On each side of a 3D printer a toothed belt pulls the gantry to and fro. Both ends of the belt meet at the gantry's truck, where they have to be held. Heights are from the truck's top face, lengths from its middle.

- Belt: 15 mm wide, upright, its middle at height 49.
- A steel jaw, 74 x 34 x 6 mm, grips the belt's teeth. It has M4 threads at ±20 mm along the belt and ±12 mm above and below its middle. The belt's smooth back needs a firm face to be clamped against.
- Truck: two 5.5 mm holes for M5 screws from below, at ±10 mm, in a line 6 mm behind the belt's back.
- Pull: up to 700 N, either way.
- At the front end of travel the idler's flange comes to 64 mm from the truck's middle.
- Two per machine, 40 machines a year.

A plain upright block does the whole job: its side backs the belt and its foot stands on the truck. It is milled from 6061, 74 mm long, 12 mm thick and 66 mm high.

- **Face:** as long as the jaw and level with its top edge, so the belt is pressed along all the jaw's teeth. Four 4.5 mm holes take the jaw's screws, which pass above and below the belt.
- **Length:** the pull runs along the block, its stiff direction. The long foot also keeps the screws' load low. 700 N x 49 mm = 34 N·m, and about the foot's end, 47 and 27 mm from the two screws, the farther one pulls 0.55 kN. At the end of travel 27 mm remain to the idler.
- **Thickness:** 12 mm puts the middle of the foot over the truck's holes and leaves 3.5 mm of metal on each side of the M5 threads. These are 12 mm deep.

The part in build123d (millimetres):

```python
"""Belt anchor."""

from build123d import *

Y = Vector(0, 1, 0)
Z = Vector(0, 0, 1)
SIDES = (-1, 1)  # the two ways along the belt
CORNERS = ((-1, -1), (1, -1), (-1, 1), (1, 1))  # along the belt, then below or above its middle
CLEAR = {3: 3.4, 4: 4.5, 5: 5.5, 6: 6.6, 8: 9}
BLOCK_H = 30
BELT_RISE = 19
JAW_L = 74
JAW_H = 34
JAW_HOLES = [(20 * i, 12 * j) for i, j in CORNERS]
ANCHOR_T = 12
ANCHOR_HOLE = 10
ANCHOR_TAP = 12
ANCHOR_BELT = BLOCK_H + BELT_RISE
LOW = (Align.CENTER, Align.CENTER, Align.MIN)
CUT = Mode.SUBTRACT


def at(point, way=Z, x=None):
    """The place at a point whose z points along way."""
    return Plane(origin=point, x_dir=x, z_dir=way).location


def block(xs, ys, zs, mode=Mode.ADD):
    with Locations((sum(xs) / 2, sum(ys) / 2, sum(zs) / 2)):
        Box(abs(xs[1] - xs[0]), abs(ys[1] - ys[0]), abs(zs[1] - zs[0]), mode=mode)


def about(size, middle=0):
    return middle - size / 2, middle + size / 2


def boss(points, way, d, length, mode=Mode.ADD):
    with Locations(*[at(p, way) for p in points]):
        Cylinder(d / 2, length, align=LOW, mode=mode)


def drill(points, way, d, depth):
    boss(points, way, d, depth, CUT)


with BuildPart() as anchor:
    block(about(JAW_L), about(ANCHOR_T), (0, ANCHOR_BELT + JAW_H / 2))
    drill([(x, -ANCHOR_T / 2, ANCHOR_BELT + z) for x, z in JAW_HOLES], Y, CLEAR[4], ANCHOR_T)
    drill([(s * ANCHOR_HOLE, 0, 0) for s in SIDES], Z, 5, ANCHOR_TAP)

result = anchor.part
```
